We build a magnetic-fluid seal as a glued stack of ring magnets and pole rings round a 22 mm shaft. Design the pole ring that closes the stack at each end.

All diameters are about the shaft's axis. The magnet glued to your inner face is 31 x 25 x 3 mm. You lead its flux to the shaft, and the fluid gathers where the flux is densest. The more separate rings of fluid share the 1 bar, the better. Shaft run-out can reach 0.062 mm, and the fluid gap should be as small as that allows.

The stack slides into a ground 34 mm bore. The two end rings alone centre it there, and each also seals against the bore with an O-ring, 30 mm inside and 2 mm thick. One end faces vacuum with traces of etch gas, at up to 80 °C. Two per seal, one such seal per robot: 300 a year.

The ring must conduct flux and resist etch gas, so it is 430, a magnetic stainless.

Its bore is 22.14 mm, a gap of 0.07 a side, just over the worst run-out. Two grooves in the bore, 1.5 mm wide and 1 deep, leave three tips 1 mm wide. Flux crowds into the tips, and each holds its own ring of fluid.

Outside it is 33.99 mm, which slides in the 34 mm bore and still centres the stack. The O-ring groove is 2.7 mm wide and 1.6 deep. It squeezes the 2 mm cord by 20%, and its 30.8 mm floor stretches the ring slightly, so it stays put on the way in. The thickness of 6 mm gives that groove 1.65 mm of metal on either side.

It is turned, grooved and parted from hollow bar. Then the bore and outside are ground, because the gap depends on both being round and concentric.

The part in build123d (millimetres):

```python
"""Inner end pole."""

from collections import namedtuple
from build123d import *

SLIDE = 0.01
NIP = 0.3  # chamfer on the outer edges
RING_GROOVE_W = 1.35
Seal = namedtuple("Seal", "land od lip mouth top ring")  # the air holds it up against a lip of its housing; no bearing load passes through it
INNER_SEAL = Seal(22, 34, 32, 35.6, 460, 30)
SEAL_GROOVE_DEPTH = 1.6
POLE_END_T = 6
POLE_GAP = 0.07
POLE_GROOVE = (1.5, 1)
SEAL_CORD = 2
DOWN = (Align.CENTER, Align.CENTER, Align.MAX)


def section(*corners):
    """The half section of a turned piece, from corners (diameter, z) or (diameter, z, chamfer)."""
    with BuildSketch(Plane.XZ) as half:
        with BuildLine():
            Polyline(*[(d / 2, z) for d, z, *_ in corners], close=True)
        make_face()
        for d, z, *broken in corners:
            if broken:
                chamfer(half.vertices().sort_by_distance((d / 2, z, 0))[0], broken[0])
    return half.sketch


def drill(d, depth):
    Cylinder(d / 2, depth, align=DOWN, mode=Mode.SUBTRACT)


d = INNER_SEAL.od - SLIDE
seal = INNER_SEAL
thickness = POLE_END_T
tips = 3

bore, (width, depth) = seal.land + 2 * POLE_GAP, POLE_GROOVE
with BuildPart() as ring:
    revolve(section((bore, 0), (d, 0, NIP), (d, thickness, NIP), (bore, thickness)))
    with Locations([(0, 0, k * (thickness + width) / tips) for k in range(1, tips)]):
        drill(bore + 2 * depth, width)
    if thickness == POLE_END_T:
        with BuildSketch(Plane.XZ), Locations((seal.od / 2, thickness / 2)):
            Rectangle(2 * SEAL_GROOVE_DEPTH, RING_GROOVE_W * SEAL_CORD)
        revolve(mode=Mode.SUBTRACT)

result = ring.part
```
